- What it does: outer half of a robot track's drive sprocket, and the face that people see.
- Datum: the track's inner edge, on the axle; outward is positive. The track is 46 mm wide, and nothing may stand out past it.
- Track: 7.9 mm pitch, 20 teeth a turn. Links rest at radius 23.3 mm. Outer teeth work between 41.5 and 46 mm. Guide horns reach in to radius 19.8 mm at 36.8 to 38.6 mm.
- Inner half: meets at 27 mm, with a spigot 19.13 mm across, 4 mm long and 1.4 mm thick. Its five slots are 1.1 mm wide, one at every fourth tooth.
- Coupler: a 6 mm pilot ending at 29.45 mm. An M4 cap screw, on a 9 mm washer, must nip this piece by 0.05 mm before it lands there.
- Loads: a share of 0.3 N m and of 27 N radial.
- 6,000 a year; indoor dust.

The ring sits 15 mm further out than the joint with the inner half, so ten flared spokes, up to 1.8 mm thick, carry it back to a 22 mm hub. They pass inside the horns. ABS suits the light load, and in the mould the two halves shut against each other in the windows between spokes, so no slides are needed.

The hub has two hollows. From behind, a ring pocket takes the spigot with 0.08 mm of press, and five ribs across it fill the spigot's slots, which fixes the teeth of both rings to each other. From the front, an 11.6 mm well sinks the screw. The well's floor is 2.5 mm thick and ends at 29.5 mm, 0.05 mm proud of the pilot; that is the nip. It stays flat over more than the washer's 9 mm.

The toothed ring runs from 42 to 44.5 mm, within the track. The teeth thin by 1.2 mm on their inner side towards the tip, to lead links in. A groove and a ring of marks finish the face.

CAD program (CadQuery, mm):

```python
"""Sprocket wheel."""

import math
import cadquery as cq

PITCH = 7.9
TEETH, SPOKES = 20, 10
PITCH_R = PITCH / 2 / math.sin(math.pi / TEETH)
ROOT_R, TIP_R, TOOTH_W, TOOTH_TIP_W = 23.3, 27.4, 2.2, 1.1
TAPER_R, TOOTH_TAPER = 24.3, 1.2  # from here out the teeth grow thinner, and steer a link that comes in askew
RING_R = 18.7
RING_T = 2.5
OUTER_RING = 42
RING_GROOVE_R, RING_GROOVE_W, RING_GROOVE_DEPTH = 21.2, 1, 0.4
RING_MARK_R, RING_MARK_D = 22.8, 1
WHEEL_WALL, DRAFT, ROOT_FILLET = 1.8, 1, 0.7
WAIST, WAIST_R, FLOOR_T = 27, 12.5, 2.5  # where the sprocket's halves meet
HUB_R, HUB_FACE, WELL_R, SPOKE_W, SPOKE_ROOT = 11, 40, 5.8, 1.8, 32
KEYS = 5
KEY_W = 1.1
PILOT_D = 6
NOSE_PLAY = 0.1
SLOPE = math.tan(math.radians(DRAFT))


def half_section(points):
    """A closed (radius, height) outline, revolved about Z. A third figure rounds that corner."""
    section = cq.Sketch().polygon([p[:2] for p in points + points[:1]])
    for r, z, radius in (p for p in points if len(p) > 2):
        section = section.reset().vertices(cq.selectors.NearestToPointSelector((r, z, 0))).fillet(radius)
    return cq.Workplane("XZ").placeSketch(section.reset()).revolve(360, (0, 0, 0), (0, 1, 0))


def around(part, count):
    """Copies of a part, evenly spaced about Z."""
    return part.newObject([part.val().rotate((0, 0, 0), (0, 0, 1), 360 * i / count) for i in range(count)])


def toothed_ring():
    tooth = (
        cq.Workplane("XY", origin=(0, 0, OUTER_RING))
        .moveTo(PITCH_R, TOOTH_W / 2)
        .lineTo(ROOT_R - 1, TOOTH_W / 2)
        .lineTo(ROOT_R - 1, -TOOTH_W / 2)
        .lineTo(PITCH_R, -TOOTH_W / 2)
        .lineTo(TIP_R - 0.4, -TOOTH_TIP_W / 2)
        .threePointArc((TIP_R, 0), (TIP_R - 0.4, TOOTH_TIP_W / 2))
        .close()
        .extrude(RING_T)
    )
    ring = cq.Workplane("XY", origin=(0, 0, OUTER_RING)).circle(ROOT_R).circle(RING_R).extrude(RING_T)
    return ring.union(around(tooth, TEETH))


def tooth_taper(face, depth):
    """What comes off one side of the teeth. depth counts from that face toward +z."""
    reach = TIP_R + 1
    return half_section([(TAPER_R, face), (reach, face), (reach, face + depth * (reach - TAPER_R) / (TIP_R - TAPER_R))])


HUB_UNDER, HUB_LEAN = HUB_FACE - WHEEL_WALL, SLOPE * (HUB_FACE - WAIST)
POCKET_IN, POCKET_OUT = WELL_R + 1.5, HUB_R - 1.7  # the ring pocket behind the hub's face, at its root


def hub_key():
    """A rib across the hub's pocket. The same shape slots the inner half's spigot, so the two rings' teeth line up without play."""
    flare = 0.75 * SLOPE * (HUB_UNDER - WAIST)
    return (
        cq.Workplane("YZ", origin=(POCKET_IN - 0.5, 0, 0))
        .polyline([(-KEY_W / 2, WAIST), (KEY_W / 2, WAIST), (KEY_W / 2 + flare, HUB_UNDER), (-KEY_W / 2 - flare, HUB_UNDER)])
        .close()
        .extrude(POCKET_OUT - POCKET_IN + 1.2)
    )


def spoke_edge():
    """Three points of the spokes' outer edge, from the hub to the ring."""
    return [(HUB_R - 1, SPOKE_ROOT - 1), (HUB_R + 3, HUB_FACE - 0.6), (RING_R + 0.3, OUTER_RING + RING_T - 0.2)]


def make_sprocket_wheel():
    """The outer half: a toothed ring on flared spokes, and a keyed hub with a well for the screw."""
    face, floor, key = OUTER_RING + RING_T, WAIST + FLOOR_T, hub_key()
    edge = spoke_edge()
    flared = (
        cq.Workplane("XZ")
        .moveTo(*edge[0])
        .threePointArc(edge[1], edge[2])
        .lineTo(RING_R + 1.5, edge[-1][1])
        .lineTo(RING_R + 1.5, OUTER_RING)
        .radiusArc((WAIST_R, WAIST), -28)
        .lineTo(edge[0][0], WAIST)
        .close()
        .revolve(360, (0, 0, 0), (0, 1, 0))
    )
    foot_w = SPOKE_W - 2 * (face - WAIST) * math.tan(math.radians(DRAFT * 0.75))
    blade = (
        cq.Workplane("YZ", origin=(WELL_R, 0, 0))
        .polyline([(-foot_w / 2, WAIST), (foot_w / 2, WAIST), (SPOKE_W / 2, face), (-SPOKE_W / 2, face)])
        .close()
        .extrude(ROOT_R - WELL_R)
    )
    hub = half_section([(0, WAIST), (POCKET_IN - HUB_LEAN, WAIST), (POCKET_IN, HUB_UNDER, ROOT_FILLET), (POCKET_OUT, HUB_UNDER, ROOT_FILLET),
                        (POCKET_OUT + HUB_LEAN, WAIST), (HUB_R, WAIST), (HUB_R + 0.1, SPOKE_ROOT), (HUB_R - 0.1, HUB_FACE, 0.5), (WELL_R, HUB_FACE),
                        (WELL_R - HUB_LEAN, floor, ROOT_FILLET), (0, floor)])
    wheel = (
        flared.intersect(around(blade, SPOKES))
        .union(toothed_ring())
        .cut(tooth_taper(OUTER_RING, TOOTH_TAPER))
        .union(hub)
        .union(around(key, KEYS))
    )
    # A groove and a ring of bolt marks on the face
    marks = (
        cq.Workplane("XY", origin=(0, 0, face))
        .circle(RING_GROOVE_R + RING_GROOVE_W / 2)
        .circle(RING_GROOVE_R - RING_GROOVE_W / 2)
        .polarArray(RING_MARK_R, 0, 360, TEETH)
        .circle(RING_MARK_D / 2)
        .extrude(-RING_GROOVE_DEPTH)
    )
    pilot = cq.Workplane("XY").circle((PILOT_D + NOSE_PLAY) / 2).extrude(HUB_FACE)
    return wheel.cut(marks).cut(pilot)


result = make_sprocket_wheel()
```
